The left flank of a patrol robot's upper body: it keeps rain out and holds a tinted side pane. 20 a year, visible, painted.

Datum: the hull deck's upper face on the centreline; x forward, y left, z up.
- Outer face at y 138. The roof is bonded on at z 328, with a lip inside.
- Front cover: a straight upright seam at x 201. Rear cover: its seam runs up at x −210 to z 136, slopes to x −262 at z 170, then runs upright. The shell ends on these lines, and each cover's edge stands 0.4 mm off.
- Foam tape, 8 mm wide, seals the deck and both end edges, 4 to 12 mm in from the outer face. It needs a 4.2 mm gap.
- Right shell: a mirror image. Between the two, a sill at x −206 to −196 carries the tape across the rear, against the deck and the rear cover. Each shell has half of it, and they are bonded at y 0.
- Frame rail: outer face at y 122.5, with M4 threads at x −53 and 43, z 9.5, whose heads stand 0.8 mm proud. The screws have 12 mm sealing washers. The welded frame may stray 1.5 mm.
- Pane: 3 mm thick, outer face at y 152, within the corners (x, z) −129, 300; 85, 300; 85, 148; −129, 148; −170, 186; −170, 262. A range sensor looks through it.
- The covers carry no lifting load.

With no lifting load and only 20 a year, a mould isn't worth its price. Printed PA12 gives seal lands, bosses and a raised surround in one piece, and it takes paint.

The wall is 3 mm. An eight-sided surround rises 14 mm to bring the pane out to y 152, and it is hollow behind to save weight. The pane lies in a 3 mm deep rebate with 1 mm of play and 6 mm of bonding land.

Along the foot and both ends, 3 mm flanges reach in to 13 mm from the outer face and back the whole width of the tape. They are set back from the edge, so the skin overhangs the joint and sheds rain. At the rear the foot's flange runs on to the centreline as half of the sill, an L of 10 × 9 mm.

Two bosses reach in to the rail's nuts, so the screws clamp solid material and don't bend the wall. Their holes are slots, 8 × 4.5 mm, because frame and print both stray lengthwise. Two ribs, 2 mm thick and 6 mm deep, stiffen the plain area below the surround.

CAD program (CadQuery, mm):

```python
"""Left shell. z = 0 is the ground; the hull deck's upper face, the brief's datum, is at z 182."""

import cadquery as cq

CLEAR = {3: 3.4, 4: 4.5, 5: 5.5, 6: 6.6}  # clearance holes
WALL = 3
SEAM = 0.4
BODY_HALF = 138
DECK_Z = 182  # the hull deck's upper face, and the foot of the shells
HOOD_FRONT, HOOD_REAR = 201, -262
WAIST_X, WAIST_Z, OVERHANG_Z = -210, 318, 352
SPLIT_Z = 510  # roof and side shells are printed apart and bonded into one hood
SURROUND = [(-132, 488), (106, 488), (144, 450), (144, 362), (106, 324), (-132, 324), (-176, 365), (-176, 447)]
SURROUND_RISE, SURROUND_SPREAD = 14, 16
SIDE_PANEL = [(-129, 482), (85, 482), (85, 330), (-129, 330), (-170, 368), (-170, 444)]
PANE_T, PANE_LAP, PANE_PLAY = 3, 6, 1
TAPE_GAP = 4.2
LAND_INSET = 13
LAND_BACK = TAPE_GAP - SEAM  # the hood's edge stands over its land and sheds the rain
SILL_X = WAIST_X + LAND_BACK
HULL_FRONT = HOOD_FRONT - LAND_BACK
TUBE = 19.05
FRAME_Y = 113
POST_X = {1: 175, -1: -185}  # front, rear
RAIL_X = (POST_X[1] + POST_X[-1]) / 2
SHELL_SCREWS, SHELL_SLOT = [RAIL_X + x for x in (-48, 48)], 8  # at the rail's M4 threads
RAIL_Z = DECK_Z + TUBE / 2
RIVET_NUT_HEAD = 0.8


def side_plane(y):
    """Workplane whose x and y are the robot's x and z."""
    return cq.Workplane("XZ", origin=(0, y, 0))


def beside(path, by):
    """A line of corners, moved to its left."""
    lefts = [cq.Vector(a[1] - b[1], b[0] - a[0]).normalized() for a, b in zip(path, path[1:])]
    corners = [cq.Vector(*p) + (a + b) * (by / (1 + a.dot(b))) for p, a, b in zip(path, lefts[:1] + lefts, lefts + lefts[-1:])]
    return [(p.x, p.y) for p in corners]


def grown(points, by):
    """A clockwise convex outline with each side moved outward."""
    return beside([points[-1], *points, points[0]], by)[1:-1]


def outline(points, radius):
    """A polygon with rounded corners."""
    return cq.Sketch().polygon([*points, points[0]]).vertices().fillet(radius)


def slab(points, y0, y1, radius=0):
    """An outline in the side view, from y0 to y1."""
    body = side_plane(y0).polyline(points).close().extrude(y0 - y1)
    return body.edges("|Y").fillet(radius) if radius else body


def block(x0, x1, y0, y1, z0, z1):
    return cq.Workplane().box(x1 - x0, y1 - y0, z1 - z0, centered=False).translate((x0, y0, z0))


def surround(inset=0):
    """The raised eight-sided boss on the left flank."""
    base = outline(grown(SURROUND, SURROUND_SPREAD - inset / 2), 18)
    top = outline(grown(SURROUND, -inset / 2), 10)
    return (
        side_plane(BODY_HALF - inset)
        .placeSketch(base, top.moved(cq.Location(cq.Vector(0, 0, -SURROUND_RISE))))
        .loft(ruled=True)
    )


inner, face, seat, foot = BODY_HALF - WALL, BODY_HALF + SURROUND_RISE, FRAME_Y + TUBE / 2 + RIVET_NUT_HEAD, DECK_Z + TAPE_GAP
edge = [(WAIST_X, DECK_Z), (HOOD_FRONT, DECK_Z), (HOOD_FRONT, SPLIT_Z), (HOOD_REAR, SPLIT_Z), (HOOD_REAR, OVERHANG_Z), (WAIST_X, WAIST_Z)]

room = surround(WALL).cut(slab(grown(SIDE_PANEL, WALL), face - PANE_T - WALL, face, 6))

# lands for the seals, and half of the rear sill
land_y = BODY_HALF - LAND_INSET
rear_seam = [(HOOD_REAR, SPLIT_Z), (HOOD_REAR, OVERHANG_Z), (WAIST_X, WAIST_Z), (WAIST_X, foot)]
front_land = block(HULL_FRONT - WALL, HULL_FRONT, land_y, inner, foot, SPLIT_Z)
rear_land = slab(beside(rear_seam, LAND_BACK) + beside(rear_seam, LAND_BACK + WALL)[::-1], 0, inner).cut(
    block(HOOD_REAR, HOOD_FRONT, 0, land_y, DECK_Z + LAND_INSET, SPLIT_Z)
)
foot_band = block(SILL_X, HULL_FRONT, 0, inner, foot, foot + WALL).cut(
    block(SILL_X - WALL + LAND_INSET, HULL_FRONT, 0, land_y, foot, foot + WALL)
)

shell = (
    slab(edge, inner, BODY_HALF)
    .union(surround())
    .cut(room)
    .cut(slab(SIDE_PANEL, face - PANE_T, face, 5))
    .cut(slab(grown(SIDE_PANEL, -PANE_LAP - PANE_PLAY), inner, face, 4))
    .union(foot_band)
    .union(front_land)
    .union(rear_land)
)

for z in (DECK_Z + 30, WAIST_Z - 30):  # stiffening ribs
    shell = shell.union(block(POST_X[-1] + TUBE, POST_X[1] - TUBE, inner - 6, inner, z, z + 2))

for x in SHELL_SCREWS:  # slotted bosses that bear on the heads of the rail's nuts
    boss = (
        cq.Workplane("YZ", origin=(x, 0, 0))
        .polyline([(seat + 2, foot), (inner, foot), (inner, RAIL_Z + 6), (seat, RAIL_Z + 6), (seat, foot + 2)])
        .close()
        .extrude(SHELL_SLOT, both=True)
    )
    slot = side_plane(BODY_HALF).center(x, RAIL_Z).slot2D(SHELL_SLOT, CLEAR[4]).extrude(BODY_HALF - seat)
    shell = shell.union(boss).cut(slot)

result = shell
```
